Four windows in the sides of a motor housing give access to its brushes, and each needs a removable cover that lies flush with the frame and seals to IP54, which makes 4,000 covers a year. The seat lies 4 mm below the frame's face; from its middle it reaches 46 mm to each side and to the front, and 45 mm to the housing's open rear edge, with 3.2 mm corner radii. M4 threads for countersunk screws stand at (37, 38) and (-37, -37) mm, x across and y rearward, in two bare metal pads that also earth the cover; a foam gasket round the 74 x 73 mm window pushes outward on it.

The cover has to fill its seat without standing out, so it is cut from 4 mm sheet. That thickness also sinks the screw heads completely: a 90 degree countersink 9 mm across goes 2.25 mm deep and leaves 1.75 mm of plain hole below it.

The plate is 90 mm square. It leaves 1 mm of gap to the seat's three walls, room for paint and for lifting it out, and ends level with the housing's rear edge. Its 2.5 mm corners stay clear of the seat's 3.2 mm radii.

Aluminium 5052-H32 is light and resists coolant. Laser cutting needs no press tool for 4,000 a year; the two holes are drilled and countersunk in a jig, and the plate is tumbled and painted, with its contact areas on the pads masked. Two screws on a diagonal press it on both pads and keep brush changes short.

The model, in FreeCAD:

```python
"""Brush cover."""

import FreeCAD as App
import Part
from FreeCAD import Vector

HOUSING_L = 108
COVER_W = 90
COVER_T = 4
COVER_START = HOUSING_L - COVER_W
COVER_CORNER = 2.5
COVER_SCREWS = ((37, 101), (-37, 26))
SINK_D = 9
COVER_MIDDLE = COVER_START + COVER_W / 2
COVER_HOLES = tuple((x, z - COVER_MIDDLE) for x, z in COVER_SCREWS)
CLEAR = {2.5: 2.7, 4: 4.5, 5: 5.5}

cover = Part.makeBox(COVER_W, COVER_W, COVER_T, Vector(-COVER_W / 2, -COVER_W / 2, 0))
corners = [e for e in cover.Edges if e.BoundBox.ZLength > COVER_T / 2]
cover = cover.makeFillet(COVER_CORNER, corners)

hole_r = CLEAR[4] / 2
sink_r = SINK_D / 2
sink_depth = sink_r - hole_r  # 90 degree countersink
for x, y in COVER_HOLES:
    cover = cover.cut(Part.makeCylinder(hole_r, COVER_T, Vector(x, y, 0)))
    cover = cover.cut(Part.makeCone(hole_r, sink_r, sink_depth, Vector(x, y, COVER_T - sink_depth)))

result = cover
Part.show(result)
```
